The vacuum switch on a compact air-driven ejector signals grip with a lamp inside its dark, 16 mm thick case, and this part brings the light out so that it shows from above and from behind. The case's top rear edge is cut away over the full thickness, 5.8 mm along the top and 5 mm down the rear; the part fills that corner and shuts the opening in the sloped wall against dust. Measured from the uncut corner, the opening runs vertically from 2.0 to 4.6 mm forward, from the mid-plane to 5 mm to the left as seen from behind, and down to 5.5 mm below the top. The unit rides on a moving arm at 5 to 50 °C, and 30,000 are needed a year.

Light has to come through a sloped wall and show on two faces at right angles. The part is therefore a wedge, 5.8 x 5 mm in section and 16 mm long, which restores the case's corner. It is solid, because a hollow would put more reflecting surfaces in the light's way.

A light guide of 2.4 x 4.8 mm stands on the slope and leaves 0.1 mm all round in the opening. It reaches to 4.6 mm below the top, in an opening that ends at 5.5 mm, so little light is lost there. It also places the wedge while the glue sets. The slope offers 16 x 7.7 = 123 mm² for glue, less about 17 mm² for the opening, which is ample for a part that carries only its own weight.

It is injection-moulded in translucent PC, tinted to match the dark case. The sides have 0.5 degree of draft.

The model, in build123d:

```python
"""Lamp window."""

from build123d import *

THICK = 16
DRAFT = 0.5  # on the mouldings' sides
LAMP_L = 5.8
LAMP_H = 5
CUT = Mode.SUBTRACT


def span(size, middle=0):
    return middle - size / 2, middle + size / 2


def raise_sketch(outline, axis, start, end, taper=0, mode=Mode.ADD):
    """Extrudes a sketch of (y, z), (x, z) or (x, y) along x, y or z; with a taper it narrows toward its end."""
    plane = {"x": Plane.YZ.offset(start), "y": Plane.XZ.offset(-start), "z": Plane.XY.offset(start)}[axis]
    way = Vector(0, 0, 1 if (end > start) != (axis == "y") else -1)
    features = []
    for face in outline.faces():
        with BuildPart(mode=Mode.PRIVATE) as feature:
            extrude(face, amount=abs(end - start), dir=way)
            if taper:
                draft(feature.faces().filter_by(Axis.Z, reverse=True), Plane((0, 0, 0), z_dir=way), taper)
        features.append(plane * feature.part)
    add(features, mode=mode)


def pad(axis, start, end, u, v, r=0, taper=0, mode=Mode.ADD):
    with BuildSketch() as outline:
        with Locations((sum(u) / 2, sum(v) / 2)):
            Rectangle(u[1] - u[0], v[1] - v[0])
        if r:
            fillet(outline.vertices(), r)
    raise_sketch(outline, axis, start, end, taper, mode)


def profile(axis, start, end, corners, taper=0, mode=Mode.ADD):
    with BuildSketch() as outline:
        Polygon(*corners, align=None)
    raise_sketch(outline, axis, start, end, taper, mode)


with BuildPart() as window:
    pad("z", 0, -LAMP_H, (-LAMP_L - 1, 0), span(THICK), 0, DRAFT)
    profile("y", -THICK, THICK, [(-LAMP_L, 0), (LAMP_L, -2 * LAMP_H), (-THICK, -THICK), (-THICK, 0)], 0, CUT)
    pad("z", -1, -4.6, span(2.4, -3.3), (-4.9, -0.1), 0, DRAFT)  # light guide

result = window.part
```
